Datum: the pan axis at the underside of a ball launcher's base; z up, y rearward, mm.

- Job: hold the one bearing on which the throwing head turns 15° each way.
- Bearing: double-row 3204, 20 × 47 × 20.6, with its lower face at z −5. A 30 mm washer and a nut clamp its inner ring from below.
- Base and stiffening plate: together 9.4 thick, with round holes of 56.6 and 56.3. M6 threads in the plate at (±23.8, 28.3) and (±33.5, −15.6) are reached from below.
- The turning yoke's floor passes at z 26.
- Each full-speed shot gives 460 N of recoil and rocks the bearing with 56 N m. The head and yoke weigh about 80 N.
- Outdoors, close to the ground; 3,000 a year.

Rocking at every shot would soon work a loose bearing free, so the seat matters most. I turn the housing from 6061 bar, with seat, clip groove, pilot and flange in one chucking so that they run true to each other.

The seat is 46.98 mm for a tight M7 fit. The bearing rests on a ledge with a 41 mm bore, which clears the 30 mm washer, and a 47 mm circlip holds it from above. The 56 mm outside leaves 3.25 mm of wall behind the clip groove.

An 88 mm flange, 7.5 thick, bears on the base from below, and the pilot rises through both sheets. If the flange pivots on its edge, the most loaded M6 screws see under 450 N each from the 56 N m. The top ends at z 21.5, leaving 4.5 mm under the yoke.

The part in CadQuery (millimetres):

```python
"""Bearing housing. Seat of the 3204 pan bearing, M7, between a ledge and a circlip. It goes up through base and stiffening plate. Here z = 0 is the flange's underside, at z −7.5 from the brief's datum."""

import math
import cadquery as cq

CLEAR = {3: 3.4, 4: 4.5, 5: 5.5, 6: 6.6, 8: 9}
BEARING, CIRCLIP, CIRCLIP_GROOVE = (20, 47, 20.6), (49.5, 1.75), 1.85  # 3204-2RS with its DIN 472 ring
HOUSING_FLANGE_D, HOUSING_FLANGE, HOUSING_D, HOUSING_HIGH, HOUSING_LEDGE_D, HOUSING_LEDGE, HOUSING_PCD = 88, 7.5, 56, 29, 41, 2.5, 74
HOUSING_HOLES = [(HOUSING_PCD / 2 * math.cos(math.radians(a)), HOUSING_PCD / 2 * math.sin(math.radians(a))) for a in (50, 130, 205, 335)]


seat, top, flange_r, boss, ledge = BEARING[1] / 2 - 0.01, HOUSING_HIGH, HOUSING_FLANGE_D / 2, HOUSING_D / 2, HOUSING_LEDGE_D / 2
groove = HOUSING_LEDGE + BEARING[2]
bore = [(seat + 0.5, top), (seat, top - 0.5), (seat, groove + CIRCLIP_GROOVE), (CIRCLIP[0] / 2, groove + CIRCLIP_GROOVE), (CIRCLIP[0] / 2, groove), (seat, groove), (seat, HOUSING_LEDGE), (ledge, HOUSING_LEDGE)]
housing = (
    cq.Workplane("XZ")
    .polyline([(ledge, 0), (flange_r, 0), (flange_r, HOUSING_FLANGE - 0.4), (flange_r - 0.4, HOUSING_FLANGE), (boss, HOUSING_FLANGE), (boss, top - 2), (boss - 2, top), *bore])
    .close()
    .revolve(360, (0, 0, 0), (0, 1, 0))
)
holes = cq.Workplane("XY").pushPoints(HOUSING_HOLES).circle(CLEAR[6] / 2).extrude(HOUSING_FLANGE)

result = housing.cut(holes)
```
